Sensors and their leads stand up to 15 mm out from the left chassis wall of a microplate stacker, at heights of 125 to 150 mm above the bench, and need a cover that can be wiped with ethanol. The wall has M4 threads 115 mm up, at 180, 340 and 445 mm behind the unit's front, and its top edge is 164.5 mm up, with a sheet lying beside it to 166 mm at the rear; the magazine deck rises 12 mm inboard of the wall's outer face. An arm cover ends at 160.5 mm from the front, a rear housing begins at 466 mm, the front cover's lower edge is 67 mm up, and a plate reader stands 43 mm out from the wall; 500 covers are needed a year, with no visible fixing lugs.

This is a shallow tray, 303 mm long and 105 mm high, moulded in ABS and pulled away from the wall. It stands 22 mm out with 3 mm walls, which leaves 19 mm inside for leads that need 15, and 21 mm outside to the reader.

It covers 162 to 465 mm from the front, between the arm cover and the rear housing. The lower edge lines up with the front cover at 67 mm. The top, at 172 mm, reaches over the wall's edge to 2 mm from the deck, so most of a spill runs off outside.

No neighbour overlaps its ends, so lugs there would show. The three screws sit in wells instead, 9 mm wide at the bottom and 19 mm deep. Each well's 3 mm floor bears directly on the wall, so tightening doesn't bend the face. The wells widen outward, and the holes under the screw heads are drafted too. Outer edges are rounded by 3.5 mm and the corners by 5 mm.

CAD program (CadQuery, mm):

```python
"""Left cover."""

import cadquery as cq

SHEET, HALF = 1.5, 95  # panels, half the width over the walls
Y_BACK = 509
WALL, DRAFT, CORNER, EDGE = 3, 1, 5, 3.5
X_LEFT = -117
X_LIP = 85
Y_COVER_END = 465
Z_HEM = 67
Z_SIDE = 172
WELL_D = 9
DECK_LEDGE = 164.5
DECK_HALF = 83
DECK_Y = (162, 458)
Z_HOUSING = DECK_LEDGE + SHEET
SCREWS = {"Left cover screw": [(y, 115) for y in (180, 340, 445)]}  # y, z
CLEARANCE = {4: 4.5}


def tray(inset):
    """A drafted block with round edges, from its rim on the plane."""
    y0, y1 = DECK_Y[0], Y_COVER_END
    rim = (
        cq.Sketch()
        .rect(y1 - y0 - 2 * inset, Z_SIDE - Z_HEM - 2 * inset)
        .vertices()
        .fillet(CORNER - inset)
    )
    plane = cq.Plane(origin=(-X_LIP, (y0 + y1) / 2, (Z_HEM + Z_SIDE) / 2), xDir=(0, -1, 0), normal=(-1, 0, 0))
    return (
        cq.Workplane(plane)
        .placeSketch(rim)
        .extrude(-X_LEFT - X_LIP - inset, taper=DRAFT)
        .faces("<X")
        .edges()
        .fillet(max(EDGE - inset, 1))
    )


def screw_cones(x, r1, r2, height):
    """Cones on the screws' axes, from x outward to the left."""
    cone = cq.Solid.makeCone(r1, r2, height)
    return (
        cq.Workplane(cq.Plane(origin=(x, 0, 0), xDir=(0, 1, 0), normal=(-1, 0, 0)))
        .pushPoints([(y, -z) for y, z in SCREWS["Left cover screw"]])
        .eachpoint(lambda loc: cone.moved(loc), True)
    )


def left_cover_body(inset=0):
    # wells for the screws
    wells = screw_cones(-HALF - WALL + inset, WELL_D / 2 + inset, WELL_D / 2 + inset + 0.5, 25)
    return tray(inset).cut(wells)


chassis_room = (
    cq.Workplane("XZ")
    .polyline([
        (HALF, 0), (HALF, Z_HOUSING + 0.5), (DECK_HALF, Z_HOUSING + 0.8),
        (-DECK_HALF, Z_HOUSING + 0.8), (-HALF, Z_HOUSING + 0.5), (-HALF, 0),
    ])
    .close()
    .extrude(-Y_BACK)
)

# Drafted holes through the wall under the screws' heads
cored = screw_cones(-HALF, CLEARANCE[4] / 2 + 0.1, CLEARANCE[4] / 2, WALL)

result = left_cover_body().cut(left_cover_body(WALL)).cut(chassis_room).cut(cored)
```
